The lower arm of a welding robot joins the shoulder drive to the elbow drive, standing beside both; 150 a year. With the shoulder axis as datum and z up the arm, both reducers bolt against its face at y = -88 mm and enter it by 4 mm: the shoulder's output is 120 mm across with eight M10 on an 80 mm circle, the elbow's, at z = 580, is 92 mm with eight M8 on 64 mm, and both leak grease unless sealed. The drive gives 1,200 N m at peak; the arm meets fixed shoulder buffers at 158 mm radius, 47° behind its centre line, and 125 mm, 27° ahead, with up to 12 kN, carries an M8 elbow buffer at x = 78, z = 468 facing forward, takes a second one, fixed to the elbow housing, on its back at x = -109, z = 316, and holds two 16 mm cables on its inner side, among spatter and dust. To set the shoulder's zero, an 8 mm pin from the fixed side enters the inner side at x = 0, z = 103.

A hollow box suits the bending, and its bosses and lugs suit a casting. A356 in sand needs only a pattern and a core box, which 150 a year can pay for.

Between the hubs the box is about 128 × 83 mm with 7 mm walls, down to about 5 mm where draft thins them. At 1,200 N m it sees about 15 MPa, so it is sized for stiffness.

Each hub has a 16 mm web between reducer and screw heads. Eight M10 screws at 35 kN hold 8 × 35,000 × 0.15 × 0.04 = 1,680 N m by friction, and a 6 mm dowel clocks the joint. An O-ring in each recess keeps the grease in, once plugs close the two M8 grease outlets through each web. Both reducer faces lie in one plane, so they are milled in one holding and the axes come out parallel.

Screws go in from the far side through open wells, whose bevelled rims take sheet covers. The stop lugs are cast on; threads for buffer and cable clips are drilled in a jig.

The model, in CadQuery:

```python
"""Lower arm."""

import math
import cadquery as cq

ARM_L = 580  # shoulder to elbow
DRAFT = 1.5
STOCK = 3
LEAD = 0.5
SLOPE = math.tan(math.radians(DRAFT))
PITCH = {4: 0.7, 8: 1.25}
CLEAR = {8: 9, 10: 11}
WASHER = {8: (8.4, 16, 1.6), 10: (10.5, 20, 2)}  # ISO 7089
OUTPUT_DOWEL = (6, 16)
BIG_CYCLOID = {"out": 37, "out_d": 120, "out_circle": 80, "out_screw": 10}
ELBOW_CYCLOID = {"out": 34, "out_d": 92, "out_circle": 64, "out_screw": 8}
OUTPUT_SCREWS = 8
O_RING_CORD = 2
O_RING_GROOVE = 1.6
OUTPUT_RING = 46
BUFFER_SCREW, BUFFER_STUD = 8, 12
EARTH_SCREW = 6
TORCH_CABLE_D = 16
CLIP_T = 0.8
CLIP_LINER = 1.5
CLIP_SCREW = 14.5


def top(z, x=0, y=0):
    return cq.Plane((x, y, z), (1, 0, 0), (0, 0, 1))


def right(y, x=0, z=0):
    return cq.Plane((x, y, z), (1, 0, 0), (0, -1, 0))


def left(y, x=0, z=0):
    return cq.Plane((x, y, z), (-1, 0, 0), (0, 1, 0))


def front(x, y=0, z=0):
    return cq.Plane((x, y, z), (0, 1, 0), (1, 0, 0))


def polar(r, angle, x=0, y=0):
    return x + r * math.cos(math.radians(angle)), y + r * math.sin(math.radians(angle))


def bolt_circle(d, count, start=0):
    return [polar(d / 2, start + 360 * k / count) for k in range(count)]


def outline(plane, *points):
    """A closed wire through corners (x, y) or (x, y, radius), counter-clockwise."""
    spots = [cq.Vector(p[0], p[1], 0) for p in points]
    wire = cq.Workplane(plane)
    for k, spot in enumerate(spots):
        arc = None
        start = spot
        if len(points[k]) > 2 and points[k][2]:
            a = (spots[k - 1] - spot).normalized()
            b = (spots[(k + 1) % len(spots)] - spot).normalized()
            r, half = points[k][2], math.acos(a.dot(b)) / 2
            start = spot + a * (r / math.tan(half))
            arc = spot + (a + b).normalized() * (r / math.sin(half) - r), spot + b * (r / math.tan(half))
        wire = wire.lineTo(start.x, start.y) if k else wire.moveTo(start.x, start.y)
        if arc:
            wire = wire.threePointArc(*arc)
    return wire.close()


def corners(x0, x1, y0, y1, r=0):
    return (x0, y0, r), (x1, y0, r), (x1, y1, r), (x0, y1, r)


def turned(plane, *profile):
    """Revolves corners (radius, height) about the plane's normal."""
    return outline(cq.Plane(plane.origin, plane.xDir, plane.yDir * -1), *profile).revolve(360, (0, 0, 0), (0, 1, 0))


def holes(plane, points, d, depth):
    """Round holes from the plane down into the piece."""
    return cq.Workplane(plane).pushPoints(points).circle(d / 2).extrude(-depth)


def tapped(plane, points, d, depth):
    """Blind threads, drilled two pitches past the tap."""
    return holes(plane, points, d, depth).union(holes(plane, points, d - PITCH[d], depth + 2 * PITCH[d]))


OUTPUT_PILOT_H, OUTPUT_WEB = 4, 16
SHOULDER_SEAT_Y = -55
SHOULDER_STOPS = (158, -47), (125, 27)  # radius, angle of the lug's face from the upright arm
ZERO_PIN_AT = (0, 103)
ZERO_PIN_D = 8
ARM_FACE_Y = SHOULDER_SEAT_Y - BIG_CYCLOID["out"] + OUTPUT_PILOT_H
ARM_INNER_Y, ARM_OUTER_Y, ARM_PARTING, ARM_WALL = -92, -175, -106, 7
ARM_X, ARM_CREASES, ARM_BEVEL = (-96, 32), (140, 448), 14
ARM_HUBS = ((0, 88, 53), (ARM_L, 70, 43))  # height, radius, radius of the screw well
ARM_LOW_ROWS = [(10, -82, 80, -143, 22), (55, -90, 68, -157, 24), (100, -95, 45, -168, 20), (ARM_CREASES[0], *ARM_X, ARM_OUTER_Y, 12)]  # z, x0, x1, outer y, outer corner
ARM_HIGH_ROWS = [(ARM_CREASES[1], *ARM_X, ARM_OUTER_Y, 12), (490, -90, 38, -167, 22), (535, -76, 54, -156, 26), (575, -64, 62, -144, 22)]
ARM_ROOM_ROWS = [(25, -36, 36, -136, -112), (70, -78, 48, -149, -110), (ARM_CREASES[0], ARM_X[0] + ARM_WALL, ARM_X[1] - ARM_WALL, ARM_OUTER_Y + ARM_WALL, ARM_INNER_Y - ARM_WALL),
                 (ARM_CREASES[1], ARM_X[0] + ARM_WALL, ARM_X[1] - ARM_WALL, ARM_OUTER_Y + ARM_WALL, ARM_INNER_Y - ARM_WALL), (522, -66, 36, -148, -110), (562, -28, 28, -136, -112)]
ARM_COVER_FACES = [
    cq.Plane(
        (0, ARM_OUTER_Y + abs(hub[0] - z) * math.tan(math.radians(ARM_BEVEL)), hub[0]),
        (1, 0, 0),
        (0, -math.cos(math.radians(ARM_BEVEL)), k * math.sin(math.radians(ARM_BEVEL))),
    )
    for hub, z, k in zip(ARM_HUBS, ARM_CREASES, (-1, 1))
]
SHOULDER_COVER_SCREWS = [polar(61.5, a) for a in (0, 180, 240, 300)] + [(2, 118), (-62, 118)]
ELBOW_COVER_SCREWS = [polar(50, a) for a in (0, 60, 120, 180)] + [(-2, -108), (-58, -108)]
WELL_FLOOR_Y, SUMP_D, SUMP_H = ARM_FACE_Y - OUTPUT_PILOT_H - OUTPUT_WEB - STOCK, 40, 6.5
ARM_CLIP_SCREWS = [polar(13 + CLIP_SCREW, turn - 30) for turn in (0, 180)]  # harness and welding lead, side by side on the inner face
ARM_EARTH_FACE = left(ARM_INNER_Y, -76, 312)
CLIP_Z = TORCH_CABLE_D / 2 + CLIP_LINER + CLIP_T
ELBOW_LOOP_FOOT = (-26, 320)
ELBOW_LOOP_LEAN = 65
LOOP_BRACKET_SCREWS = [polar(CLIP_Z + reach, ELBOW_LOOP_LEAN) for reach in (23, 38)]
ARM_STOP_PAD = ((-110.6, 303, 3), (-92, 297), (-92, 334), (-106.7, 328, 3))  # meets the elbow's buffer at 171 degrees
BUFFER_X, BUFFER_Z = 78, 468
ELBOW_BUFFER_FACE = front(BUFFER_X, -130, BUFFER_Z)


def section(z, x0, x1, y, r):
    """A rounded section of the casting, widest at the parting."""
    low, high = (ARM_PARTING - y) * SLOPE, (ARM_INNER_Y - ARM_PARTING) * SLOPE
    return outline(
        top(z),
        (x0, ARM_PARTING), (x0 + low, y, r), (x1 - low, y, r),
        (x1, ARM_PARTING), (x1 - high, ARM_INNER_Y, 9), (x0 + high, ARM_INNER_Y, 9),
    )


def lower_arm_form():
    form = (
        cq.Workplane(obj=cq.Solid.makeLoft([section(*row).val() for row in ARM_LOW_ROWS]))
        .union(section(*ARM_LOW_ROWS[-1]).extrude(ARM_CREASES[1] - ARM_CREASES[0]))
        .union(cq.Workplane(obj=cq.Solid.makeLoft([section(*row).val() for row in ARM_HIGH_ROWS])))
    )

    inner = ARM_PARTING - ARM_FACE_Y - STOCK
    for (z, r, _), bevel in zip(ARM_HUBS, ARM_COVER_FACES):
        hub = (
            turned(right(ARM_PARTING, 0, z), (0, inner), (r - 0.6, inner), (r, 0), (r - 80 * SLOPE, 80), (0, 80))
            .cut(cq.Workplane(bevel).workplane(offset=STOCK + 1).rect(400, 400).extrude(200))
            .faces("<Y").edges().fillet(11)
        )
        form = form.union(hub)
    for z, *_ in ARM_HUBS:
        sump = cq.Workplane(left(ARM_FACE_Y - OUTPUT_PILOT_H - SUMP_H, 0, z)).circle(SUMP_D / 2).extrude(15, taper=-15)
        form = form.cut(sump)

    # stops
    (rear_root, rear_tip), (front_root, front_tip) = (
        [polar(r + reach, 90 - lug) for reach in (-42, 20)] for r, lug in SHOULDER_STOPS
    )
    for lug, height in (
        ((rear_root, (-84, 176), (rear_tip[0], 140, 5), (*rear_tip, 4)), 28),
        ((front_root, (*front_tip, 4), (front_tip[0] - 4, 152, 5), (26, 172), (26, 90)), 28),
        (ARM_STOP_PAD, 36),
        (corners(24, BUFFER_X + STOCK, BUFFER_Z - 21, BUFFER_Z + 21, 4), 44),
    ):
        wires = [
            outline(right(ARM_PARTING + y), *lug).val().offset2D(-inset)[0]
            for y, inset in ((10, 0.4), (0, 0.01), (-height, height * SLOPE))
        ]
        form = form.union(cq.Workplane(obj=cq.Solid.makeLoft(wires, True)))

    # recess for the type plate
    plate = outline(left(ARM_OUTER_Y, sum(ARM_X) / 2, 400), *corners(-37, 37, -14, 14, 4)).extrude(1.5, taper=20)
    return form.cut(plate)


def lower_arm_room():
    room = cq.Workplane(obj=cq.Solid.makeLoft([outline(top(z), *corners(*row, 8)).val() for z, *row in ARM_ROOM_ROWS], True))
    for z, _, well in ARM_HUBS:
        room = room.union(turned(right(WELL_FLOOR_Y, 0, z), (0, 0), (well, 0, 2.5), (well, 56), (0, 56)))
    return room


arm = lower_arm_form().cut(lower_arm_room())

# output seats
for (z, r, _), gear in zip(ARM_HUBS, (BIG_CYCLOID, ELBOW_CYCLOID)):
    face, seat, well_floor = left(ARM_FACE_Y, 0, z), left(ARM_FACE_Y - OUTPUT_PILOT_H, 0, z), right(WELL_FLOOR_Y, 0, z)
    pilot_r = gear["out_d"] / 2
    screws = bolt_circle(gear["out_circle"], OUTPUT_SCREWS, 22.5)
    arm = (
        arm.cut(holes(well_floor, [(-10, 0), (10, 0)], 8, OUTPUT_WEB + STOCK - SUMP_H))  # spent grease and air
        .cut(cq.Workplane(face).circle(r + 1).extrude(STOCK + 1))
        .cut(holes(seat, [polar(gear["out_circle"] / 2, 90)], OUTPUT_DOWEL[0], OUTPUT_DOWEL[1] / 2 + 1))
        .cut(turned(face, (0, -OUTPUT_PILOT_H), (pilot_r, -OUTPUT_PILOT_H), (pilot_r, -LEAD), (pilot_r + LEAD, 0), (0, 0)))
        .cut(holes(seat, [(0, 0)], OUTPUT_RING + 2 * O_RING_CORD, O_RING_GROOVE))
        .cut(holes(seat, screws, CLEAR[gear["out_screw"]], OUTPUT_WEB + STOCK))
        .cut(holes(well_floor, screws, WASHER[gear["out_screw"]][1] + 0.5, STOCK))
    )

# zero hole and buffer seat
arm = arm.cut(holes(left(ARM_INNER_Y), [ZERO_PIN_AT], ZERO_PIN_D, 6))
arm = arm.cut(outline(ELBOW_BUFFER_FACE, *corners(-26, 42, -24, 24)).extrude(STOCK + 1))

# bevels and cover threads
for face, area, screws in (
    (ARM_COVER_FACES[0], corners(-100, 92, -96, 146), SHOULDER_COVER_SCREWS),
    (ARM_COVER_FACES[1], corners(-100, 74, -138, 78), ELBOW_COVER_SCREWS),
):
    arm = arm.cut(outline(face, *area).extrude(6)).cut(tapped(face, screws, 4, 9))

arm = (
    arm.cut(tapped(ELBOW_BUFFER_FACE, [(0, 0)], BUFFER_SCREW, BUFFER_STUD + 2))
    .cut(holes(left(ARM_INNER_Y, -46, 214), ARM_CLIP_SCREWS, 5, ARM_WALL))
    .cut(holes(left(ARM_INNER_Y, *ELBOW_LOOP_FOOT), LOOP_BRACKET_SCREWS, 5, ARM_WALL))
    .cut(holes(ARM_EARTH_FACE, [(0, 0)], EARTH_SCREW, ARM_WALL))  # on a spot left bare
    .cut(holes(top(ARM_L + ARM_HUBS[1][1], 0, -98), [(0, 0)], 3, 5))  # elbow zero hole
)

result = arm
```
